- Job: close the access opening under a belt drive in a low warehouse robot, so that floor litter stays off the pulleys.
- Opening: a slot 222 x 90 mm with round ends, in a flat 6 mm floor plate. Datum: its centre, x along the slot.
- Fixing points: M4 threads in the plate at (±95, ±50).
- Two pulleys 70 mm across turn at x = ±75, and an idler pulley 38 mm across at (0, -56.5); the lowest moving part is 10 mm above the plate's underside.
- Their belt runs straight between the two large pulleys at y = 29 to 33, 21.5 mm above the plate's underside. It passes beside the camera's view, which narrows towards the lens.
- A camera with a ring of lamps looks straight down through the centre. It needs a clear circle of 70 mm, without reflections or dust in its view.
- The plate's underside is 34 mm above the floor. Nothing may hang lower than 28 mm.
- Dry indoor use, no load beyond a hand's push. 200 a year.

The cover carries nothing and has little height to use, so it is a flat 1.5 mm sheet of zinc-plated DC01, laser-cut with no bends. It goes on from below. With 2.2 mm button heads the lowest point is 34 - 1.5 - 2.2 = 30.3 mm above the floor.

At 236 x 120 mm it overlaps the slot by 7 mm at the ends and 15 mm along the sides. Its corners are rounded to 8 mm.

The camera gets an open 72 mm hole. A pane would mirror the lamps and gather dust. The hole's edge lies at 36 mm and the two large pulleys start at 40, so both stay fully covered. The idler starts at 56.5 - 19 = 37.5 mm, so the cover reaches 1.5 mm past its rim. A 76 mm hole, with its edge at 38 mm, would bare that rim by 0.5 mm. The camera keeps its 70 mm with 1 mm to spare all round, more than the cover can shift on its screws. The belt crosses the hole in the open, as it would any hole that suits the camera. Litter can ride on it to the pulleys, so the belt is checked and brushed at each service, with the robot switched off. Four 5 mm holes give the M4 screws half a millimetre of play to each side.

The model, in build123d:

```python
"""Belt cover."""

import math
from build123d import *

WALL_T = 1.5
COVER, COVER_HOLE, COVER_SCREWS = (236, 120), 72, [(x, y) for x in (-95, 95) for y in (-50, 50)]  # under the hatch
DOWN = (Align.CENTER, Align.CENTER, Align.MAX)


def on(face, points):
    """Places on a face, which is a plane, a place or a height."""
    base = Pos(0, 0, face) if isinstance(face, (int, float)) else Location(face)
    return [base * Pos(*p) for p in points]


def drill(places, d, depth):
    with Locations(*places):
        Cylinder(d / 2, depth, align=DOWN, mode=Mode.SUBTRACT)


def run(points, radii):
    """Straights through the points, with an arc at each corner between them."""
    points = [Vector(p) for p in points]
    edges, last = [], points[0]
    for a, b, c, r in zip(points, points[1:], points[2:], radii):
        u, v = (a - b).normalized(), (c - b).normalized()
        half = math.radians(u.get_angle(v)) / 2
        start, end = b + u * (r / math.tan(half)), b + v * (r / math.tan(half))
        edges.append(Edge.make_line(last, start))
        if r:
            edges.append(Edge.make_three_point_arc(start, b + (u + v).normalized() * (r / math.sin(half) - r), end))
        last = end
    return edges + [Edge.make_line(last, points[-1])]


def outline(*corners):
    """A face from its corners (x, y, radius)."""
    if sum(a[0] * b[1] - a[1] * b[0] for a, b in zip(corners, corners[1:] + corners[:1])) < 0:
        corners = corners[::-1]
    points = [c[:2] for c in corners]
    start = (Vector(points[-1]) + Vector(points[0])) / 2
    return Face(Wire(run([start, *points, start], [c[2] for c in corners]))).clean()


def prism(plane, face, height, mode=Mode.ADD):
    extrude(plane * face, height, dir=plane.z_dir, mode=mode)


def level(z):
    return Plane.XY.offset(z)


def rounded(length, width, r, centre=(0, 0)):
    return outline(*[(centre[0] + x * length / 2, centre[1] + y * width / 2, r) for x, y in ((-1, -1), (1, -1), (1, 1), (-1, 1))])


with BuildPart() as cover:
    prism(level(0), rounded(*COVER, 8), WALL_T)
    drill(on(WALL_T, [(0, 0)]), COVER_HOLE, WALL_T)
    drill(on(WALL_T, COVER_SCREWS), 5, WALL_T)

result = cover.part
```
